The rear door of a floor-cleaning robot hangs on two of these, 430 mm apart in height. Take the frame's rear face as y = 0, rearward positive; x is measured from the machine's centre and z from the bracket's top, in mm.

The frame offers two M5 nuts at x = −230 and −212, z = −22, and its face ends at x = −202. The hinge axis is upright at x = −162, y = 79. A plastic knuckle of the door rests on the bracket there and turns on a 6 mm shoulder screw with an M5 thread 9.5 long. The door opens by 95°. The inner corner of its hinged edge lies 18 outside the axis, and 11 behind it at the lower bracket but 8 at the upper. It swings forward past the bracket.

Someone may lean on the open door with 50 N, all on one bracket. Damp, indoors. 600 a year.

The screws sit on an upright face and the knuckle needs a level one, so a single fold does it: 4 mm S235, laser-cut, bent once and powder-coated.

The upright flange is 38 mm wide and 32 deep, and stays on the frame's face. The level arm then runs sideways and back to the axis. It ends in a finger only 11.5 mm wide, because the door's edge swings into the space beside it. Fully open, the edge clears it by about 4.4 mm at the lower bracket. At the upper it comes to 8 × 0.996 − 18 × 0.087 = 6.4 mm from the axis. The door would strike an even finger 13 mm wide, whose side stands at 6.5, just short of 95°. So on that side the finger reaches only 5 mm from the axis, and the tip's corners are rounded by 5. This leaves a gap of 1.4 mm, which has to be tried.

The finger starts 27 mm before the axis. With 50 N on its end it sees 50 × 27 / 30.7 = 44 MPa, so the narrow shape is strong enough.

The pivot hole is tapped M5 through the 4 mm. The screw's thread is long enough to take a locknut below, which keeps the door's movement from undoing it.

CAD program (CadQuery, mm):

```python
"""Door bracket. Here the frame's rear face is at y = 330, not 0; x and z are as in the brief."""

import cadquery as cq

DOOR_PIVOT = (-162, 409)
PLATE_T = 4
FRAME_Y = (-259, 330)
FLANGE_X = 202
BRACKET_SCREWS = [(-230, -22), (-212, -22)]


def outline(*corners, start, end):
    """A polygon, extruded along z; a third number rounds that corner."""
    body = (
        cq.Workplane("XY", origin=(0, 0, start))
        .polyline([c[:2] for c in corners])
        .close()
        .extrude(end - start)
    )
    for u, v, r in (c for c in corners if len(c) > 2):
        corner = cq.selectors.NearestToPointSelector((u, v, (start + end) / 2))
        body = body.edges("|Z").edges(corner).fillet(r)
    return body


x, y = DOOR_PIVOT
rear = FRAME_Y[1]
r = 1.25 * PLATE_T  # the inside radius
bend = r + PLATE_T

sheet = (
    cq.Workplane("YZ", origin=(-240, 0, 0))
    .moveTo(y + 10, 0)
    .lineTo(rear + bend, 0)
    .threePointArc((rear + bend - bend * 0.5**0.5, -bend + bend * 0.5**0.5), (rear, -bend))
    .lineTo(rear, -32)
    .lineTo(rear + PLATE_T, -32)
    .lineTo(rear + PLATE_T, -bend)
    .threePointArc((rear + bend - r * 0.5**0.5, -bend + r * 0.5**0.5), (rear + bend, -PLATE_T))
    .lineTo(y + 10, -PLATE_T)
    .close()
    .extrude(x + 10 + 240)
)

# the finger is narrower on the side where the open door's edge comes
plan = outline(
    (-240, 325),
    (-FLANGE_X, 325),
    (-FLANGE_X, 350, 4),
    (x + 6.5, 362, 8),
    (x + 6.5, y + 6.5, 5),
    (x - 5, y + 6.5, 5),
    (x - 5, 382, 4),
    (-240, 366, 8),
    start=-40,
    end=5,
)

pivot_hole = cq.Workplane("XY", origin=(0, 0, -PLATE_T)).pushPoints([DOOR_PIVOT]).circle(5 / 2).extrude(PLATE_T)
screw_holes = cq.Workplane("XZ", origin=(0, 340, 0)).pushPoints(BRACKET_SCREWS).circle(5.5 / 2).extrude(15)

result = sheet.intersect(plan).cut(pivot_hole).cut(screw_holes)
```
